Live 48 V studs sit in a channel in the back of an AGV's charging block, and a battery in a steel case stands right behind them. We need the cover between the two.

The block's back is flat, 130 mm wide, and runs from 30 to 128 mm above the floor. The channel crosses its full width from 72 to 116 mm. The stud ends lie 6 mm below the surface. Four M3 threads are 56 mm either side of the middle, at heights of 66 and 122 mm.

The battery's face is 4 mm from the block. When the vehicle pulls away hard, the 13.5 kg pack leans on the cover with about 40 N. Cables leave the channel at its ends, which stay open. The cover comes off whenever a cable is changed. 300 a year.

Four millimetres of room and a steel case behind ask for a thin, flat insulator with nothing standing out. A 3 mm sheet leaves 1 mm to the battery. I use flame-rated ABS because the cover lies over 48 V terminals.

It covers the block's whole back instead of just the channel. The battery then meets one flat face, and the block behind the sheet backs it up. Only the 44 mm over the channel is unsupported, and 40 N there is little for 3 mm of ABS.

Four countersunk holes, 112 × 56 mm apart, take M3 screws whose heads lie flush, so the battery cannot catch on them. The lower edge stops 1 mm above the floor plate, and the corners are rounded to 2 mm.

The outline is routed, because a laser would melt the edge of flame-rated ABS and drive toxic fumes out of it. The holes are drilled and countersunk in a jig.

CAD program (CadQuery, mm):

```python
"""Stud cover. Shuts the studs' channel toward the battery.

Drawn lying flat: y is the height above the floor, and z runs from the block's back (z = 0) toward the battery.
"""

import cadquery as cq

CLEARANCE = {3: 3.4, 4: 4.5, 5: 5.5, 6: 6.6, 8: 9}  # ISO 273 holes
SINK = {3: 6.8, 4: 9, 5: 11.2, 6: 13.5, 8: 18}  # for ISO 10642 heads
BASE_Z = 25
BASE_T = 5
FLOOR_Z = BASE_Z + BASE_T
CONTACT_BLOCK = (34, 130, 98)
CONTACT_Z = 94
STUD_COVER_T = 3
STUD_COVER_SCREWS = (112, 56)


def corners(dx, dy, x=0, y=0):
    return [(x + a * dx / 2, y + b * dy / 2) for a in (1, -1) for b in (1, -1)]


COVER_BOLTS = corners(*STUD_COVER_SCREWS, 0, CONTACT_Z)

cover = (
    cq.Workplane("XY", origin=(0, FLOOR_Z + 1, 0))
    .box(CONTACT_BLOCK[1], CONTACT_BLOCK[2] - 1, STUD_COVER_T, centered=(True, False, False))
    .edges("|Z")
    .fillet(2)
    .faces(">Z")
    .workplane(origin=(0, 0, 0))
    .pushPoints(COVER_BOLTS)
    .cskHole(CLEARANCE[3], SINK[3], 90)
)

result = cover
```
